We need the toothed segment that swings a car-lifting arm through 90°. It is driven by a hardened right-hand, single-start worm: module 5, 63 mm pitch diameter, 73 mm over the tips, 20° straight flanks in its axial section.

Datum: the arm's pivot axis and underside. The worm's axis passes 131.5 mm from the pivot, 18 mm up. The ratio is 40:1.

The arm's hub has a radius of 45 mm. Its heel lies above the segment, with its underside 26 mm up, out to a radius of 84 mm. It offers three M8 screws at a radius of 66 mm, at 0 and ±52° from the segment's middle, and two 16 mm dowels at ±26°. At the segment's counter-clockwise end, seen from above, the heel comes down to the datum as an end wall. Its face stands 63.3° from the segment's middle, and meets the hub in an 11 mm round. The grease case leaves room out to a radius of 107.5 mm, and from 1 mm below the datum to 37 mm above.

Peak torque is 2.1 kN·m, at a few turns of the arm per hour. 200 a year.

A hardened worm wants a softer partner that slides well, so the segment is phosphor bronze. A 40:1 ratio at module 5 gives a pitch radius of 100 mm. The swing needs ten teeth; I cut fourteen, so that two always lie past the worm's middle at each end.

At peak the teeth carry 2,100 / 0.1 = 21 kN. Plain spur teeth would touch the worm at points. These are throated round it, so that each bears along a line, and the rim uses the full 36 mm of height outside the heel. Under the heel the web is 26 mm thick.

The gaps are milled with a ball cutter, which leaves round roots and saves a special hob for 200 pieces a year.

The two dowels take this load, so the screws mainly clamp. The inner corners are rounded to 11 mm.

The part in CadQuery (millimetres):

```python
"""Right sector."""

from math import asin, cos, pi, radians, sin, sqrt, tan
import cadquery as cq

LEAD_IN = 0.5
DOWEL_GRIP = 0.02
ARM_T = 36
HUB_R = 45
ARM_FILLET = 11
WORM_MODULE = 5
WHEEL_TEETH = 40
WORM_D = 63
PRESSURE_ANGLE = 20
WORM_LEAD, WORM_TIP, WORM_ROOT = pi * WORM_MODULE, WORM_D + 2 * WORM_MODULE, WORM_D - 2.4 * WORM_MODULE
SECTOR_R, SECTOR_T, SECTOR_PLAY, SECTOR_BACKLASH, TOOTH_ANGLE = WORM_MODULE * WHEEL_TEETH / 2, 26, 0.3, 0.2, 360 / WHEEL_TEETH
SECTOR_TEETH, SECTOR_OUT, THROAT_R, WORM_CENTRES = 14, SECTOR_R + 1.3 * WORM_MODULE, WORM_D / 2 - WORM_MODULE, SECTOR_R + WORM_D / 2
SECTOR_HALF = SECTOR_TEETH * TOOTH_ANGLE / 2
HEEL_R = 84
HEEL_CIRCLE = 66
HEEL_SCREWS = (-52, 0, 52)
HEEL_DOWELS = (-26, 26)
HEEL_DOWEL = 16
X = cq.Vector(1, 0, 0)


def polar(radius, angle):
    return radius * cos(radians(angle)), radius * sin(radians(angle))


def sector_blank():
    """Its web lies under the heel, and its rim is as wide as the arm."""
    bore, step = HUB_R + SECTOR_PLAY, HEEL_R + SECTOR_PLAY
    dowel = HEEL_DOWEL - DOWEL_GRIP
    return (
        cq.Workplane("XZ")
        .polyline([(bore, 0), (SECTOR_OUT, 0), (SECTOR_OUT, ARM_T), (step, ARM_T), (step, SECTOR_T), (bore, SECTOR_T)])
        .close()
        .revolve(2 * SECTOR_HALF, (0, 0, 0), (0, 1, 0))
        .rotate((0, 0, 0), (0, 0, 1), -SECTOR_HALF)
        .edges("|Z")
        .edges("<X")
        .fillet(ARM_FILLET)
        .copyWorkplane(cq.Workplane("XY", origin=(0, 0, SECTOR_T)))
        .pushPoints([polar(HEEL_CIRCLE, a) for a in HEEL_SCREWS])
        .hole(8)
        .copyWorkplane(cq.Workplane("XY", origin=(0, 0, SECTOR_T)))
        .pushPoints([polar(HEEL_CIRCLE, a) for a in HEEL_DOWELS])
        .cskHole(dowel, dowel + 2 * LEAD_IN, 90)
    )


def wheel_flank(hand, side, across, z):
    """The point of a tooth gap, centred on +x, that the worm's flank touches at across toward the wheel and z above its axis."""
    reach, slope, twist = sqrt(across**2 + z**2), tan(radians(PRESSURE_ANGLE)), hand * WORM_MODULE / 2
    along = side * (WORM_LEAD / 4 + SECTOR_BACKLASH / 2 - (reach - WORM_D / 2) * slope) + twist * asin(z / reach)
    touch = (across - WORM_D / 2) / (side * slope * across / reach + twist * z / reach**2)
    x, turn = WORM_CENTRES - across, (along - touch) / SECTOR_R
    return cq.Vector(x * cos(turn) - touch * sin(turn), x * sin(turn) + touch * cos(turn), ARM_T / 2 + z)


def sector_gap(hand):
    """The gap that wraps round the worm, so that each tooth bears along a line."""
    sections = []
    for z in ((ARM_T / 2 + 1) * k / 3 for k in range(-3, 4)):
        mouth, root = WORM_ROOT / 2, sqrt((WORM_TIP / 2) ** 2 - z**2)
        right, left = ([wheel_flank(hand, side, mouth + (root - mouth) * k / 5, z) for k in range(6)] for side in (1, -1))
        bottom = (right[-1] + left[-1]) * 0.5 - X * (0.38 * (right[-1] - left[-1]).Length)
        sections.append(
            cq.Wire.assembleEdges(
                [
                    cq.Edge.makeSpline(right),
                    cq.Edge.makeThreePointArc(right[-1], bottom, left[-1]),
                    cq.Edge.makeSpline(left[::-1]),
                    cq.Edge.makeLine(left[0], right[0]),
                ]
            )
        )
    return cq.Solid.makeLoft(sections)


def make_sector(hand):
    """A segment of a throated worm wheel, of its worm's hand."""
    # The roots are round, for a ball mill in place of a worm hob
    blank, gap = sector_blank(), sector_gap(hand)
    throat = cq.Solid.makeTorus(WORM_CENTRES, THROAT_R, cq.Vector(0, 0, ARM_T / 2)).rotate(
        cq.Vector(0, 0, 0), cq.Vector(0, 0, 1), 180
    )
    gaps = [
        gap.rotate(cq.Vector(0, 0, 0), cq.Vector(0, 0, 1), k * TOOTH_ANGLE - SECTOR_HALF)
        for k in range(SECTOR_TEETH + 1)
    ]
    return cq.Workplane(obj=blank.cut(cq.Workplane(obj=throat)).val().cut(*gaps)).clean()


result = make_sector(1)
```
